- Finger grip of the screw that locks a phone stand's tilt hinge. Users loosen and tighten it at every change of angle.
- Datum: the outer face of a steel washer, 10 mm across with a 5.3 mm hole, on which it bears and turns.
- Drives an M5 x 35 hexagon bolt (head 8 mm across flats, 3.5 mm high) that runs inward along the same axis; the two must never part.
- The bolt's thread should reach at least 30 mm inward of the datum.
- Finger torque 0.4 N m, which clamps with about 400 N.
- Keep within 20 mm of the axis, to clear the column.
- 100,000 a year.

For 0.4 N m between thumb and finger I want a light pinch. Two flat wings spanning 24 mm need 0.4/0.024 = 17 N at each tip, and with a reach of 12 mm they clear the column easily. They are 4.4 mm thick, so they do not bite the skin.

The bolt's head is moulded into a 12 mm core, 10 mm high. Its hexagon takes the torque, and 3.7 mm of plastic closes over it, so it can neither turn nor fall out.

The clamping force passes through the plastic under the head. I leave 2.8 mm there: 400 N on about 36 mm² is 11 MPa, which ABS carries. That depth also leaves 32 mm of bolt past the datum.

Walls and wings have 1° of draft toward the bearing face, whose edge is chamfered. The bolt stands in the mould's core, and the gate sits at a wing's tip, away from the face that turns on the washer.

CAD program (build123d, mm):

```python
"""Knob. It bears on z = 0, and is moulded round the head of its bolt."""

import math
from functools import cache
from build123d import *

DRAFT = 0.6  # degrees
BOLT_L = 35
KNOB_R, KNOB_L, WING_R, WING_T, WING_L, BOLT_DEPTH = 6, 10, 12, 4.4, 7.7, 2.8


def figure(plane, *points):
    """A closed polygon on a plane."""
    with BuildSketch(plane) as sketch:
        with BuildLine():
            Polyline(*points, close=True)
        make_face()
    return sketch.sketch


def peg(at, way, d, length, draft=DRAFT):
    """A boss or a core pin that narrows from its root."""
    plane = Plane(origin=at, z_dir=way)
    if not draft:
        return Solid.make_cylinder(d / 2, length, plane)
    return Solid.make_cone(d / 2, d / 2 - length * math.tan(math.radians(draft)), length, plane)


def level(z):
    return Plane.XY.offset(z)


def hexagon(plane, across_flats):
    with BuildSketch(plane) as sketch:
        RegularPolygon(across_flats / 2, 6, major_radius=False)
    return sketch.sketch


@cache
def make_hinge_bolt():
    with BuildPart() as bolt:
        revolve(figure(Plane.XZ, (0, -BOLT_L), (1.9, -BOLT_L), (2.5, 0.6 - BOLT_L), (2.5, 0), (0, 0)), Axis.Z)
        extrude(hexagon(Plane.XY, 8), amount=3.5)
    return bolt.part


with BuildPart() as knob:
    with BuildSketch(level(KNOB_L)):
        RectangleRounded(2 * WING_R, WING_T, 1)
    extrude(amount=-WING_L, taper=1)
    add(peg((0, 0, KNOB_L), (0, 0, -1), 2 * KNOB_R, KNOB_L, 1))
    chamfer(knob.edges().sort_by(Axis.Z)[0], 0.4)
    add(Pos(0, 0, BOLT_DEPTH) * make_hinge_bolt(), mode=Mode.SUBTRACT)

result = knob.part
```
